- A hollow corner that joins a robot's shoulder drive to its upper-arm tube. Datum: where the joint axis x crosses the tube axis y.
- Drive: seats at x −96, facing −x, with eight M4 screws on a 99 mm circle, the first 7.5° from +y toward −z. So turned, its outgoing plug lies toward the tube. Its flange is 108 mm wide and stands 22 mm out from the seat. Its 91 mm body runs inward to x −16, followed by a 68 mm brake up to x −2, 63 mm boards up to x 13 and plugs up to x 22.
- A trim ring, 116 mm outside, meets the mouth at x −118.
- Tube: 82 mm outside, end at y 98, pointing along +y. It has two M3 threads at 45 and 135° from +x toward −z, 14 mm from that end.
- With the drive in place, a fitter must reach its plugs and lead cables into the tube. A separate cover closes that access.
- Load: up to 187 N m about x, in a stop from full speed.
- Smooth outside, wiped down. 100 a year, on low tooling cost.

The load is small for the size: at the tube's mouth, 90 mm outside and 82.2 inside, 187 N m gives about 8.6 MPa. The corner, opened for access, is weaker: test it. A356 in sand suits 100 a year, with 4 mm walls.

The boards end near the outer corner of the bend, so the casting is cut off there on a plane tilted by 20°. The opening behind it is up to 109 x 62 mm and faces the plugs. Together with drive mouth and tube socket it gives the single core three places to rest. Four M3 bosses round it take the cover.

The drive's seat has 15 mm of metal behind it for 8.5 mm of M4 thread. In front, a 108.6 mm bore surrounds the flange and leaves 3.7 mm of wall under the trim ring.

The tube's socket is 28 mm deep and 0.2 mm wider than the tube, for adhesive. Two countersunk M3 screws set its angle.

The skin has no countersinks but those of the tube's two screws. Blind ones for looks, 2.8 mm deep, would gather dirt on an outside that is to be wiped, and leave 1.2 mm of the 4 mm wall.

The part in CadQuery (millimetres):

```python
"""Shoulder."""

import math
import cadquery as cq

CAST_WALL = 4
SHOULDER_ROWS = ((-118, 58, -118, -58, 58), (-90, 58, -85, -58, 58), (-68, 58, -40, -58, 58), (-61, 58.5, -5, -58, 58), (-58, 60, 23, -54, 58), (-56, 62, 45, -39, 57), (-55, 64.5, 57, -12, 56),
                 (-54.5, 68, 58, 22, 55), (-54.5, 74, 57, 58, 55), (-54, 86, 55, 86, 54), (-49.5, 105, 49.5, 105, 49.5), (-45, 126, 45, 126, 45))
SHOULDER_LID = (30, 20, ((-34, 33), (34, 30)), (-15, 32, 31))
LIP = 4  # round each opening
BOSS_D, BOSS_L, PEG_D, PEG_L = 9, 11, 6, 1.5  # bosses of the cover screws and the pegs that centre a cover
UPPER_TUBE, SOCKET, GLUE = (82, 76), 28, 0.2
SOCKET_ACROSS = 96  # a socket's outside at its screws
TUBE_SCREWS = (45, 135)
FLANGE = (108, 16, 6, 99, 8, 4, 25, 91)  # diameter, thickness, cap thickness, bolt circle, screws, thread, screw length, body diameter
PITCH = {3: 0.5, 4: 0.7}
CLEAR = {3: 3.4}
SUNK = 0.3  # of a countersunk head below a round face

FACE = FLANGE[1] + FLANGE[2]  # a seat lies this far inside the mouth
SEAT_DEPTH = FACE + 4 * FLANGE[5] - 1  # of the thick metal behind the end face
SOCKET_DEPTH = SOCKET + 4


def pos(x, y, z):
    return cq.Location((x, y, z))


def circle(pcd, angles, on):
    """Places on a bolt circle; a number in place of the angles spaces so many evenly about the x axis."""
    angles = [(k + 0.5) * 360 / angles for k in range(angles)] if isinstance(angles, int) else angles
    return [on * cq.Location((0, 0, 0), (0, 0, 1), a) * pos(pcd / 2, 0, 0) for a in angles]


def radial(d, angles, on):
    return [p * cq.Location((0, 0, 0), (0, 1, 0), 90) for p in circle(d, angles, on)]


def turned(line, places):
    """A round piece from a line of (diameter, z) points, set at each of the places."""
    piece = cq.Workplane("XZ").polyline([(d / 2, z) for d, z in line]).close().revolve(360, (0, 0, 0), (0, 1, 0)).val()
    return cq.Compound.makeCompound([piece.moved(p) for p in places])


def rod(d, low, high, places):
    return turned([(0, low), (d, low), (d, high), (0, high)], places)


def faired(rows, count=22):
    """Rows at even steps, on curves that pass through the given ones without overshoot."""
    steps = [(math.dist(a[:2], b[:2]) * 2 + math.dist(a[2:4], b[2:4])) / 3 for a, b in zip(rows, rows[1:])]
    rates = [[(v - u) / h for u, v in zip(a, b)] for a, b, h in zip(rows, rows[1:], steps)]
    slopes = [rates[0], *([2 * p * q / (p + q) if p * q > 0 else 0 for p, q in zip(a, b)] for a, b in zip(rates, rates[1:])), rates[-1]]
    out = []
    for i in range(count):
        s, k = i * sum(steps) / (count - 1), 0
        while k < len(steps) - 1 and s > steps[k]:
            s, k = s - steps[k], k + 1
        t, h = s / steps[k], steps[k]
        out.append([(1 + 2 * t) * (1 - t) ** 2 * a + t * (1 - t) ** 2 * h * p + t * t * (3 - 2 * t) * b + t * t * (t - 1) * h * q for a, b, p, q in zip(rows[k], rows[k + 1], slopes[k], slopes[k + 1])])
    return out


def inset(rows, wall):
    """The rows of the room inside a wall."""
    out = []
    for k, row in enumerate(rows):
        before, after = rows[max(k - 1, 0)], rows[min(k + 1, len(rows) - 1)]
        inner, outer = (cq.Vector(after[i] - before[i], after[i + 1] - before[i + 1], 0) for i in (0, 2))
        a, b, rise = inner.normalized() * wall, outer.normalized() * wall, (after[4] - before[4]) / ((outer + inner).Length / 2)
        out.append([row[0] + a.y, row[1] - a.x, row[2] - b.y, row[3] + b.x, row[4] - wall * math.hypot(1, rise)])
    return out


def arch(xi, yi, xo, yo, high):
    """The upper half of an upright ellipse, from the outer to the inner outline."""
    middle, half = cq.Vector(xi + xo, yi + yo, 0) * 0.5, cq.Vector(xo - xi, yo - yi, 0) * 0.5
    turns = [k * math.pi / 8 for k in range(9)]
    points = [middle + half * math.cos(t) + cq.Vector(0, 0, high * math.sin(t)) for t in turns]
    return cq.Edge.makeSpline(points, tangents=[cq.Vector(0, 0, high), cq.Vector(0, 0, -high)], parameters=turns, scale=False)


def bend(rows, wall=0):
    """A smooth solid round a corner, alike above and below the plane of its two axes; with a wall, the room inside it."""
    arches = [arch(*row) for row in (inset(faired(rows), wall) if wall else faired(rows))]
    vault = cq.Solid.makeLoft([cq.Wire.assembleEdges([a]) for a in arches])
    top = next(f for f in vault.Faces() if f.geomType() == "BSPLINE")
    ends = [cq.Face.makeFromWires(cq.Wire.assembleEdges([a, a.mirror("XY")])) for a in (arches[0], arches[-1])]
    shell = cq.Shell.makeShell([top, top.mirror("XY"), *ends])
    return cq.Workplane(obj=cq.Solid.makeSolid(shell).fix())


# The ends' places lie on the end faces, with z pointing out
seat_end = cq.Location(cq.Plane((SHOULDER_ROWS[0][0], 0, 0), (0, 1, 0), (-1, 0, 0))) * cq.Location((0, 0, 0), (0, 0, 1), -60)
socket_end = cq.Location(cq.Plane((0, SHOULDER_ROWS[-1][1], 0), (1, 0, 0), (0, 1, 0)))

# The cover's joint face, with z pointing into the cover
lid_x, lid_angle, screws, opening = SHOULDER_LID
sin, cos = math.sin(math.radians(lid_angle)), math.cos(math.radians(lid_angle))
lid = cq.Plane((lid_x, 0, 0), (sin, cos, 0), (cos, -sin, 0))
spots = [cq.Location(lid) * pos(u, side * v, 0) for u, v in screws for side in (1, -1)]


def beyond(stock=0):
    """All that lies on the cover's side."""
    return cq.Workplane(lid).workplane(offset=stock).box(300, 300, 100, centered=(True, True, False))


def doorway(high):
    """The opening under a cover, from behind its lip."""
    return (
        cq.Workplane(lid)
        .workplane(offset=-LIP - 1)
        .center(sum(opening[:2]) / 2, 0)
        .slot2D(opening[1] - opening[0] + 2 * opening[2], 2 * opening[2])
        .extrude(LIP + 1 + high)
    )


def hollow(high=10):
    """The room in a casting, between the thick ends and round the cover's lip and bosses."""
    return (
        bend(SHOULDER_ROWS, CAST_WALL)
        .cut(beyond(-LIP))
        .union(doorway(high))
        .cut(rod(2 * SHOULDER_ROWS[0][4] + 2, -SEAT_DEPTH, 5, [seat_end]))
        .cut(rod(2 * SHOULDER_ROWS[-1][4] + 30, -SOCKET_DEPTH, 5, [socket_end]))
        .cut(rod(BOSS_D + 1, -BOSS_L, 2.5, spots))
    )


def bore(steps, at):
    """A port's steps (diameter and depth, from the mouth inward), each with its lead-in."""
    line, z = [(0, 26), (steps[0][0] + 1, 26)], 0
    for d, depth in steps:
        line += [(d + 1, -z), (d, -z - 0.5), (d, -depth)]
        z = depth
    line[-1] = (steps[-1][0], -z - 1)
    return turned([*line, (0, -z - 1)], [at])


def tapped(places, m, thread, depth, head=()):
    """Blind tapped holes, with the diameter and depth of a counterbore."""
    core = m - PITCH[m]
    line = [(0, 0.5)]
    line += [(head[0], 0.5), (head[0], -head[1]), (m, -head[1])] if head else [(m, 0.5)]
    line += [(m, -thread), (core, -thread), (core, -depth), (0, -depth - 0.364 * core / 2)]  # a drill's point of 140 degrees
    return turned(line, places)


def countersunk(places, m, depth):
    d, cone = CLEAR[m], round(2.24 * m + 2 * SUNK, 2)
    return turned([(0, 2), (cone + 4, 2), (d, (d - cone) / 2), (d, -depth - 2), (0, -depth - 2)], places)


casting = bend(SHOULDER_ROWS).cut(beyond()).cut(hollow())

# Seat: a drive's flange is screwed on
m = FLANGE[5]
mount_places = circle(FLANGE[3], FLANGE[4], seat_end * pos(0, 0, -FACE))
casting = casting.cut(bore([(FLANGE[0] + 0.6, FACE), (FLANGE[7], SEAT_DEPTH)], seat_end))
casting = casting.cut(tapped(mount_places, m, 2 * m + 0.5, 2 * m + 0.5 + 3.5 * PITCH[m]))

# Socket: for a tube
tube_places = radial(SOCKET_ACROSS, TUBE_SCREWS, socket_end * pos(0, 0, -SOCKET / 2))
casting = casting.cut(bore([(UPPER_TUBE[0] + GLUE, SOCKET), (UPPER_TUBE[1] - 4, SOCKET_DEPTH)], socket_end))
casting = casting.cut(countersunk(tube_places, 3, (SOCKET_ACROSS - UPPER_TUBE[0]) / 2 + 1))

# Cover screws
casting = casting.cut(tapped(spots, 3, 7.7, 9.5, head=(PEG_D, PEG_L + 0.3)))

result = casting
```
